Pressing this button frees the left side of a robot vacuum's slide-out water tank. Measure from the inner end of its return spring, on the spring's axis, which points outward. The tank guides the button between walls 5.8 mm forward and 13.8 mm rearward, a floor 4.4 mm below and a lid 4.4 mm above, and lets it move 3 mm inward. Between these walls, floor and lid are notched for the button's face, back to an arc of 147.5 mm radius about a point 74 mm forward and 117 mm inward. The spring, 4.5 mm outside and 9 mm long at rest, pushes with 2 to 3.5 N against a lid post that is 6 mm wide and 2.4 mm thick and ends 2.4 mm below the axis. The robot's fixed catch has its holding face at 0, from 11 to 8 mm inward, runs 6 mm rearward from there, and reaches down to 2 mm below the axis; the tank moves forward to engage it. The tank's outside is an arc of 149 mm radius about a point 74 mm forward and 114 mm inward. A full tank hangs 2.6 N on the catch. It gets wet. We need 100,000 a year.

The tank must latch by itself when pushed in and let go at a short press. I make button and latch one rigid piece that the spring moves as a whole, so nothing has to flex. Acetal slides dry, ignores water and is moulded in one shot.

The face follows the tank's arc, 0.3 mm proud so a finger finds it. Behind it a hollow body, 19 mm long, runs between the guides. Its 1.6 mm back wall catches on the lid's post, which stops the button from falling out.

From the body a leg and an arm lead inward to a barb. It overlaps the catch by 2.2 mm, so the 3 mm stroke clears it by 0.8 mm. Its front slopes at 36 degrees and rides over the catch as the tank slides home.

If one latch bears the whole tank, the 3 × 6 mm leg sees 2.6 × 5.9 / 9 = 1.7 MPa. The body is cored from above to keep its walls even.

The part in CadQuery (millimetres):

```python
"""Left button, drawn as the right one and mirrored.

The origin is the robot's middle on the floor, with the nose toward -x, the left side toward -y and z up.
The inner end of the spring, from which the brief measures, is at (74, -114, 18).
"""

import cadquery as cq

FAR = 200  # beyond everything
DRAFT, DEEP_DRAFT = 1.0, 0.6
THIN_WALL = 1.8
DUCT_WALL = 1.6
TANK_Z0 = 11.0
TANK_Z1 = 22.4
WING_STEP = 0.8
WING_FLOOR = TANK_Z0 + WING_STEP + THIN_WALL
BUTTON_X0 = 68.5
BUTTON_X1 = 87.5
BUTTON_BACK = 110.0
BUTTON_RADIUS = 149.3
CATCH_X = 74.0
CATCH_Y = 103.0
BUTTON_SPRING = (74.0, 114.0)
BUTTON_SPRING_LENGTH = 9.0


def block(x0, x1, y0, y1, z0, z1, draft=0):
    """A block from z0 to z1; its sides lean in toward z1 by the draft."""
    return (
        cq.Workplane("XY", origin=((x0 + x1) / 2, (y0 + y1) / 2, z0))
        .rect(x1 - x0, y1 - y0)
        .extrude(z1 - z0, taper=draft)
    )


def drum(radius, z0, z1, draft):
    return cq.Workplane("XY", origin=(0, 0, z0)).circle(radius).extrude(z1 - z0, taper=draft)


def face(z0, z1, inset=0):
    """The curved front wall, drawn in by the inset all round."""
    ring = (
        cq.Workplane("XY", origin=(0, 0, z0))
        .circle(BUTTON_RADIUS - inset)
        .circle(BUTTON_RADIUS - THIN_WALL + inset)
        .extrude(z1 - z0)
    )
    return ring.intersect(block(BUTTON_X0 + inset, BUTTON_X1 - inset, BUTTON_BACK, FAR, z0, z1))


def make_latch(z0, z1):
    arm_y = CATCH_Y - 0.4
    front_y = arm_y - 2.8
    plane = cq.Workplane("XY", origin=(0, 0, z0))
    stem = (
        plane.moveTo(BUTTON_X1 - 5, front_y)
        .lineTo(BUTTON_X1 - 4, front_y)
        .tangentArcPoint((BUTTON_X1 - 2, front_y + 2), relative=False)
        .lineTo(BUTTON_X1 - 2, BUTTON_BACK + 1)
        .lineTo(BUTTON_X1 - 5, BUTTON_BACK + 1)
        .close()
        .extrude(z1 - z0, taper=DRAFT)
    )
    arm = block(CATCH_X - 2, BUTTON_X1 - 4.5, front_y, arm_y, z0, z1, DRAFT)
    barb = (
        plane.polyline([
            (CATCH_X - 0.2, front_y),
            (CATCH_X - 0.2, CATCH_Y + 2.2),
            (CATCH_X - 1, CATCH_Y + 2.2),
            (CATCH_X - 6, arm_y - 1),
            (CATCH_X - 6, front_y),
        ])
        .close()
        .extrude(z1 - z0, taper=DRAFT)
    )
    return stem.union(arm).union(barb)


def make_right_button():
    """Pressed in, it draws its barb from behind the catch."""
    low, high, (x, y) = WING_FLOOR + 0.2, TANK_Z1 - 0.2, BUTTON_SPRING
    button = (
        block(BUTTON_X0, BUTTON_X1, BUTTON_BACK, FAR, low, high, DEEP_DRAFT)
        .intersect(drum(BUTTON_RADIUS, low, high, DEEP_DRAFT))
        .union(face(TANK_Z0 + 0.3, low))
        .union(make_latch(low, high - 2.4))
        .union(face(high, TANK_Z1 + THIN_WALL - 0.3, 0.1))
    )

    floor = low + 1.4
    back = BUTTON_BACK + DUCT_WALL
    spring_end = y + BUTTON_SPRING_LENGTH
    spring_room = block(x - 3.3, x + 3.3, back, spring_end, high, floor, DEEP_DRAFT)
    coring = drum(BUTTON_RADIUS - 2, high, floor, DEEP_DRAFT)
    side_room = block(x + 4.8, BUTTON_X1 - 1.5, back, FAR, high, floor, DEEP_DRAFT).intersect(coring)
    front_room = block(BUTTON_X0 + 1.5, x + 2, spring_end + 1.4, FAR, high, floor, DEEP_DRAFT).intersect(coring)
    return button.cut(spring_room).cut(side_room).cut(front_room)


piece = make_right_button()

result = piece.mirror("XZ")
```
